Standing on the front panel of a fan tray, this piece carries one end of a folding handle; there are two per tray, 10,000 a year. From the panel's front face the pivot lies 9.25 mm out, on a pressed-in pin 2.5 across and 8 long. The handle's end is a tang 2.6 mm thick that reaches 3.25 mm past the pivot, its corners there rounded to 3 mm, with shoulders of the 6.5 mm rod 3.45 mm on the other side. The handle hangs down at rest, must swing up until it points straight out, and stop there; it is then pulled with 75 N at this end. An M3 screw comes through the panel from behind and reaches 3.8 mm beyond its face, and vent holes begin 4.3 mm from the axis.

Bright bar of 7 mm, in free-cutting steel 11SMnPb30, keeps the foot clear of the vents and needs no turning outside. It is drilled, tapped and parted to 12.5 mm, then slotted, cross-reamed and nickel plated.

The slot is 2.8 mm wide, 0.1 mm clear on each side of the tang. Its floor lies 3.6 mm behind the pivot, 0.35 mm clear of the tang's end and 0.25 mm clear of its rounded corners as they swing past. The M3 thread runs from the foot to the slot, 5.65 mm, more than the screw uses. The cross hole is 2.48 mm, a press fit for the pin.

The outer end does the stopping. Its lower corner is rounded to 3 mm so that the handle's shoulder can pass. The upper corner stays square, and the shoulder meets it about 3.5 degrees past straight out.

At the pin hole the two cheeks keep about 9 mm² of steel, so 75 N gives 8 MPa.

CAD program (OpenSCAD, mm):

```openscad
// Post. z = 0 is the panel's front face, +Z points out of the panel and +Y is up.

$fn = 96;

SCREW_D = 3;
POST_D = 7;
POST_L = 12.5;
FORK_W = 2.8;
KNUCKLE_R = 3;
BAIL_D = 6.5;
PIVOT = POST_L - BAIL_D / 2;
FORK_FLOOR = PIVOT - 3.6;
PIN_SEAT = 2.48;

eps = 0.01;

// the lower corner lets the bail's shoulder pass, the upper one stops it
module profile() {
    steps = $fn / 4;
    knuckle = [
        for (i = [0 : steps])
            let (a = 90 + 90 * i / steps)
            [KNUCKLE_R - BAIL_D / 2 + KNUCKLE_R * cos(a),
             POST_L - KNUCKLE_R + KNUCKLE_R * sin(a)]
    ];

    rotate([90, 0, 90])
        linear_extrude(height = 2 * POST_D, center = true)
            polygon(concat(
                [[-POST_D, 0], [POST_D, 0], [POST_D, POST_L]],
                knuckle,
                [[-POST_D, POST_L - KNUCKLE_R]]
            ));
}

module fork() {
    translate([-FORK_W / 2, -POST_D, FORK_FLOOR])
        cube([FORK_W, 2 * POST_D, POST_L]);
}

module screw() {
    translate([0, 0, -eps])
        cylinder(d = SCREW_D, h = FORK_FLOOR + eps);

    // opens the fork floor without notching the fork's cheeks
    translate([0, 0, FORK_FLOOR - 1])
        linear_extrude(height = 1 + eps)
            intersection() {
                circle(d = SCREW_D);
                square([FORK_W, 2 * POST_D], center = true);
            }
}

module pin() {
    translate([0, 0, PIVOT])
        rotate([90, 0, 90])
            cylinder(d = PIN_SEAT, h = 2 * POST_D, center = true);
}

module post() {
    difference() {
        intersection() {
            translate([0, 0, -eps])
                cylinder(d = POST_D, h = POST_L + 2 * eps);
            profile();
        }
        fork();
        screw();
        pin();
    }
}

post();
```
